The nose compartment of a mining rig's hull is open toward the middle. This part closes it and ties the hull's sides together there.

- It stands on a 10 mm shelf and ends level with the hull's rim, 142 mm higher.
- It runs between the inner faces of the side walls, 738 mm apart. Those walls are 8 mm thick and begin to bend inward just ahead of it.
- A cabinet wall, 8 mm thick, is welded to its inboard face over the full height, 207 mm off the centreline. It may hand over the boom's twist, up to 4.5 kN·m.
- Near the far side wall, a corner guard 60 mm wide is welded to the same face, from 42 mm below the rim upward.
- The rear edge of a removable 4 mm deck is screwed down on it with M4 screws, 110 and 260 mm to each side of the centreline.
- Wet; 12 a year.

The twist arrives as a couple on the cabinet wall and the side wall next to it, 162 mm apart from middle to middle: 4.5 kN·m over 162 mm is 28 kN. Even if this part took it alone, an 8 mm plate 142 mm high would see at most about 24 MPa in shear. It would also be bent, as the two side walls, 746 mm apart from middle to middle, hold it with 6.0 kN each way: on the 584 mm from the far wall to the cabinet wall that makes 3.5 kN·m, or 131 MPa, against a yield strength of 355 MPa. Strength therefore doesn't set the thickness. The deck's screws do: they go straight into the top edge, and an M4 thread in 8 mm leaves 2 mm of steel on each side. A thinner plate would need a welded flange to hold them.

So it is a plain rectangle, 738 by 142 by 8 mm, laser-cut from S355 like the walls it is welded to. The four M4 threads, 8 mm deep, are drilled and tapped in a jig before welding, while the edge can still be reached squarely.

CAD program (build123d, mm):

```python
"""Bulkhead, drawn lying flat: x across the hull from its centreline, y up from the ground (shelf's top at 400, rim at 542), z from the inboard face toward the nose."""

from math import dist, radians, tan
from build123d import *

PITCH = {3: 0.5, 4: 0.7, 5: 0.8, 6: 1.0, 8: 1.25, 10: 1.5, 12: 1.75, 16: 2.0, 20: 2.5}
WALL = 8
HALF_WIDTH = 377
SHELF_Z = 390
SHELF_T = 10
RIM_Z = 542
SHELF_TOP = SHELF_Z + SHELF_T
BULKHEAD_SCREWS_Y = (-260, -110, 110, 260)


def outline(points, plane=Plane.XY):
    """A closed outline through (x, y) or (x, y, corner radius)."""
    turning = sum(a[0] * b[1] - b[0] * a[1] for a, b in zip(points, [*points[1:], points[0]]))
    points = points if turning > 0 else points[::-1]
    with BuildSketch(plane) as sketch:
        Polygon(*[p[:2] for p in points], align=None)
        for x, y, radius in (p for p in points if len(p) > 2 and p[2]):
            fillet(sketch.vertices().sort_by_distance((x, y, 0))[0], radius)
    return sketch.sketch


def chamfered(profile):
    """The corners of a profile (r, z) or (r, z, chamfer)."""
    corners = []
    for before, (r, z, *size), after in zip([profile[-1], *profile], profile, [*profile[1:], profile[0]]):
        for other in (before, after) if size else ():
            share = size[0] / dist((r, z), other[:2])
            corners.append((r + (other[0] - r) * share, z + (other[1] - z) * share))
        if not size:
            corners.append((r, z))
    return corners


def half_section(profile):
    """The section that is revolved about z."""
    return outline(chamfered(profile), Plane.XZ)


def facing(origin, normal):
    return Plane(origin, z_dir=normal)


def seats(face, spots):
    """The places of a hole pattern on a face, z out of the face."""
    flip = -1 if face.z_dir.Z < -0.99 else 1
    return [face.location * Pos(x, flip * y) for x, y in spots]


def sink(face, spots, steps, point):
    """Cuts stepped holes, [(diameter, depth), ...], into the part that is being built."""
    profile, z = [(0, 0)], 0
    for d, depth in steps:
        profile += [(d / 2, z), (d / 2, -depth)]
        z = -depth
    profile.append((0, z - point * steps[-1][0] / 2 / tan(radians(59))))
    tool = Solid.revolve(half_section(profile).face(), 360, Axis.Z)
    add([place * tool for place in seats(face, spots)], mode=Mode.SUBTRACT)


def tap(face, spots, size, depth):
    """Blind threads, drilled two pitches deeper."""
    sink(face, spots, [(size, depth), (size - PITCH[size], depth + 2 * PITCH[size])], True)


def box_outline(x0, x1, y0, y1, radius=0, plane=Plane.XY):
    return outline([(x0, y0, radius), (x1, y0, radius), (x1, y1, radius), (x0, y1, radius)], plane)


CENTRE = [(0, 0)]

with BuildPart() as part:
    extrude(box_outline(-HALF_WIDTH + WALL, HALF_WIDTH - WALL, SHELF_TOP, RIM_Z), WALL)
    for y in BULKHEAD_SCREWS_Y:
        tap(facing((y, RIM_Z, WALL / 2), (0, 1, 0)), CENTRE, 4, 8)

result = part.part
```
